Each drive wheel of a warehouse robot hangs on an arm that swings about 3 degrees each way on a 14 mm pin. This part carries the pin on the chassis plate; 2,000 are needed a year. Take the plate's top under the middle of the pin as datum, x along the pin and y to the rear. The pin's axis is 13 mm up. It turns in two bought flanged bushes, 16 mm outside, 12 mm long, with flanges 22 × 1 mm, and has 50.2 mm between the arm's face and its circlip. The plate offers M6 threads at x = ±8, y = 18 and 6 mm dowels, 8 mm proud, at x = ±18, y = 26. It ends in a castor's well at y = -14. Each bush takes up to 600 N. Both wheels must run in line without adjustment, and the unit must lift off upward.

Pin and circlip leave 48.2 mm between the bushes' flanges, so the block is 48 mm wide and keeps 0.2 mm of end play. At 25 mm high it backs the whole 22 mm flange, and leaves 5 mm under the 16 mm bore and 4 mm above it. Its front face stops at y = -12, short of the well.

The load is modest: 600/(14 × 12) = 3.6 MPa on a bush. Aluminium flat bar is enough, and it drills and reams quickly. It is sawn a little over length and the two flange faces are milled to 48 mm, +0/-0.1, because a saw cut would not hold the 0.2 mm of end play.

Alignment comes from the dowels. One sits in a round hole. The other has a slot 7 mm long and 9 mm deep, which sets only the direction and forgives an error in spacing. The same hole and slot locate the block in the jig that reams the bore. Two plain 6.6 mm holes let the screws in from above, and small chamfers lead in bushes and dowels.

The model, in CadQuery:

```python
"""Pivot block. The pin runs along x, over the origin."""

import cadquery as cq

TRAY_Z = 20
TRAY_T = 10
TRAY_TOP = TRAY_Z + TRAY_T
PIVOT_Z = 43  # above the floor; the pin lies 110 ahead of the axle, so traction changes the tyre's load by only 43/110 = 0.39 of itself
BUSH = (16, 12, 22, 1)  # outside, length, flange, its thickness
PIVOT_BLOCK = (48, 45, 25)
PIVOT_NOSE = 12  # the block's front face, ahead of the pin
PIVOT_SCREWS = ((-8, 18), (8, 18))  # from the middle of the pin
PIVOT_DOWELS = ((-18, 26), (18, 26))
DOWEL = (6, 16)
DOWEL_PLAY = 0.02
DOWEL_SLOT = (7, 9)  # length and depth; the second dowel only sets the block's direction
LEAD_IN = 0.5
CLEAR = {3: 3.4, 4: 4.5, 5: 5.5, 6: 6.6, 8: 9}
SIDES = (1, -1)


def dowel_slot():
    return (
        cq.Workplane("XY")
        .center(*PIVOT_DOWELS[1])
        .slot2D(DOWEL_SLOT[0], DOWEL[0] + DOWEL_PLAY)
        .extrude(DOWEL_SLOT[1])
    )


block = (
    cq.Workplane("XY", origin=(0, -PIVOT_NOSE, 0))
    .box(*PIVOT_BLOCK, centered=(True, False, False))
    .cut(dowel_slot())
    .faces("<Z")
    .edges("not(<X or >X or <Y or >Y)")
    .chamfer(LEAD_IN)
)

for s in SIDES:
    side = cq.Plane(
        origin=(s * PIVOT_BLOCK[0] / 2, 0, PIVOT_Z - TRAY_TOP),
        xDir=(0, 1, 0),
        normal=(s, 0, 0),
    )
    block = (
        block.copyWorkplane(cq.Workplane(side))
        .pushPoints([(0, 0)])
        .cskHole(BUSH[0], BUSH[0] + 2 * BUSH[3], 90, depth=PIVOT_BLOCK[0] / 2)
    )

block = (
    block.copyWorkplane(cq.Workplane("XY", origin=(0, 0, PIVOT_BLOCK[2])))
    .pushPoints(PIVOT_SCREWS)
    .hole(CLEAR[6])
)

# the underside's y axis points backwards
underside = cq.Plane(origin=(0, 0, 0), xDir=(1, 0, 0), normal=(0, 0, -1))
result = (
    block.copyWorkplane(cq.Workplane(underside))
    .pushPoints([(x, -y) for x, y in PIVOT_DOWELS])
    .cskHole(DOWEL[0] + DOWEL_PLAY, DOWEL[0] + 2 * LEAD_IN, 90, depth=PIVOT_BLOCK[2])
)
```
